When a breaker pole opens on a short circuit, the arc must leave the moving contact and run into the arc chute. Please design the rail that leads it there. x counts upward from the pole's middle, y forward from the mounting rail.

The open contact's end stands at x 13, y 18.6, with 5.6 mm between the contact tips. The chute's 13 plates span x -23.5 to -8.5, and the rear face of the last one is at y 3.7. Your part is the electrode behind it. Two insulating walls 8.1 mm apart flank the way.

The supply current enters at the bimetal's foot. Connect there, on its lower face at x 19.6, y 2 to 7; further forward the bimetal must stay free. The shell offers a rest at y 14.4, x 11.5 to 15, and a slot from y 1.5 to 2.6 at x -23.8 to -21.7.

Expect 5 kA for milliseconds, at 327 V or more. Yearly need: 120,000.

Steel DC01 is enough here, since the part carries current only while an arc burns. It is 1 mm thick, formed in a progressive die and copper plated.

The crest's front face is at y 15.5, about 3 mm from the end of the open contact. Both are joined to the supply, so the arc doesn't burn across this gap: it is the step that the arc's foot must jump. The current runs rearward through the moving contact and forward again through the fixed one, and its field bows the arc rearward out of the 5.6 mm between the tips, toward the runner. From the crest a 45° ramp leads back to a flat tail 1.15 mm behind the last plate. The tail makes the thirteenth gap, and each gap then takes 327/13 = 25 V.

At 8 mm wide the runner fills the way between the insulating walls to 0.05 mm a side.

The foot is brazed to the bimetal where the supply current comes in. Once the arc stands on the runner, its current no longer passes through the bimetal. In front of the foot the leg slopes away, so the bimetal stays free. The rest carries the crest, and the slot holds the tail.

The part in build123d (millimetres):

```python
"""Arc runner. Takes the arc from the moving contact on its crest and leads it down behind the chute."""

from math import radians, sin, tan
from build123d import *

BAR_W = 8
STRIP_T = 1.5
BIMETAL_X = 19.6
BIMETAL_Y = (2, 31)
BIMETAL_FOOT = 7
RUNNER_Y, RUNNER_T = 2.05, 1


def outline(points, on=Plane.XY, r=0):
    """A closed outline through (x, y) or (x, y, corner radius)."""
    spots = [Vector(p[0], p[1]) for p in points]
    if sum(a.cross(b).Z for a, b in zip(spots, spots[1:] + spots[:1])) < 0:
        return outline(points[::-1], on, r)
    corners = []
    for k, spot in enumerate(spots):
        radius = points[k][2] if len(points[k]) > 2 else r
        back, ahead = (spots[k - 1] - spot).normalized(), (spots[(k + 1) % len(spots)] - spot).normalized()
        if radius:
            half = radians(back.get_angle(ahead)) / 2
            crown = spot + (back + ahead).normalized() * (radius / sin(half) - radius)
            corners.append((spot + back * radius / tan(half), crown, spot + ahead * radius / tan(half)))
        else:
            corners.append((spot,))
    with BuildSketch(on) as sketch:
        with BuildLine():
            for last, corner in zip(corners[-1:] + corners, corners):
                if (corner[0] - last[-1]).length > 1e-5:
                    Line(last[-1], corner[0])
                if len(corner) > 1:
                    ThreePointArc(*corner)
        make_face()
    return sketch.sketch


def strip(path, t, r, on=Plane.XY):
    """The edge view of a strip t thick, bent along the centre line with inside radius r."""
    spots = [Vector(*p) for p in path]
    ways = [(b - a).normalized() for a, b in zip(spots, spots[1:])]
    faces = {1: [], -1: []}
    for spot, before, after in zip(spots, ways[:1] + ways, ways + ways[-1:]):
        mitre = Vector(0, 0, 1).cross(before + after) / (1 + before.dot(after))
        bend = before.cross(after).Z
        for side, points in faces.items():
            point = spot + mitre * side * t / 2
            points.append((point.X, point.Y, 0 if abs(bend) < 1e-9 else r if bend * side > 0 else r + t))
    return outline(faces[-1] + faces[1][::-1], on)


def bent_strip(path, t=STRIP_T, r=STRIP_T, width=BAR_W):
    with BuildPart() as part:
        extrude(strip(path, t, r), width / 2, both=True)
    return part.part


tail, ramp, crest_x, crest_y, foot = -23, -2, (11, 15.5), 15, BIMETAL_X - RUNNER_T / 2

result = bent_strip([(tail, RUNNER_Y), (ramp, RUNNER_Y), *((x, crest_y) for x in crest_x), (foot, BIMETAL_FOOT), (foot, BIMETAL_Y[0])], RUNNER_T, RUNNER_T)
```
